The rack screws of a plug-in card must stay with its front panel. Please design the sleeve that keeps one: 2,000 a year.

Datum is the panel's front face. The panel is 2.5 mm aluminium with a reamed 4.0 mm hole, whose edge is only 0.98 mm from the panel's end; that strip must not yield. The sleeve goes in from the front. Behind the panel it has to enter the rack rail's slot by at least 1 mm, and the slot admits 3.2 mm across.

The screw is M2.5 x 0.45 with a 5.5 mm head. Below the head come a 1.9 mm neck, 5.8 mm long, and then 5.8 mm of thread. It must slide freely by at least 4 mm, so that it gives way as the card is pushed in, and must not fall out. With the screw tight, a pull on the panel can put 90 N on the sleeve.

The screw is kept by threading only part of the bore. The front 1.3 mm is tapped M2.5, nearly three turns. Behind it the bore is 2.55 mm plain. Once the screw has been run through, its thread slides in the plain part and stops against the tapped part: 5.8 - 1.3 = 4.5 mm of travel.

A collar, 5.5 mm across and 2.6 mm long, rests on the panel and carries the 90 N, so the press fit only has to stop the sleeve turning and falling out. That allows a light one: a straight knurl 4.02 mm across and just 1.6 mm long, which spares the thin strip.

The nose stands 1.2 mm behind the panel. Two flats bring it to 3.15 mm for the rail's slot. They leave 0.3 mm of wall beside the bore, the sleeve's thinnest spot.

Free-cutting brass C360 is turned, knurled and drilled in one chucking. Then the flats are milled, the front is countersunk and tapped, and the piece is nickel-plated.

CAD program (FreeCAD, mm):

```python
"""Sleeve. Only the front is tapped: the screw is captive once its thread has passed, and can then draw back into the relief."""

import FreeCAD as App
import Part
from FreeCAD import Vector

PANEL_T = 2.5
SLEEVE_D, SLEEVE_FIT, KNURL_L = 4, 0.02, 1.6  # a straight knurl under the collar
NOSE_D, NOSE_W, NOSE_L, FLAT_IN = 3.9, 3.15, 1.2, 0.2  # the nose's flats enter the rail's slot; no longer than the seat is wide
COLLAR_D, COLLAR_T, TAPPED, RELIEF_D, MOUTH_D = 5.5, 2.6, 1.3, 2.55, 2.7
THREAD = 2.5
BEVEL = 0.3

seat, end = (SLEEVE_D + SLEEVE_FIT) / 2, PANEL_T + NOSE_L
points = [(MOUTH_D / 2, -COLLAR_T), (COLLAR_D / 2, -COLLAR_T), (COLLAR_D / 2, 0), (seat, 0), (seat, KNURL_L), (NOSE_D / 2, KNURL_L + BEVEL),
          (NOSE_D / 2, end), (RELIEF_D / 2, end), (RELIEF_D / 2, TAPPED - COLLAR_T), (THREAD / 2, TAPPED - COLLAR_T),
          (THREAD / 2, (MOUTH_D - THREAD) / 2 - COLLAR_T)]
profile = Part.Face(Part.makePolygon([Vector(x, 0, z) for x, z in points + points[:1]]))
sleeve = profile.revolve(Vector(0, 0, 0), Vector(0, 0, 1), 360)

flat_l = NOSE_L + FLAT_IN
for x in (-NOSE_W / 2 - NOSE_D, NOSE_W / 2):
    sleeve = sleeve.cut(Part.makeBox(NOSE_D, NOSE_D, flat_l, Vector(x, -NOSE_D / 2, end - flat_l)))

result = sleeve.removeSplitter()
Part.show(result)
```
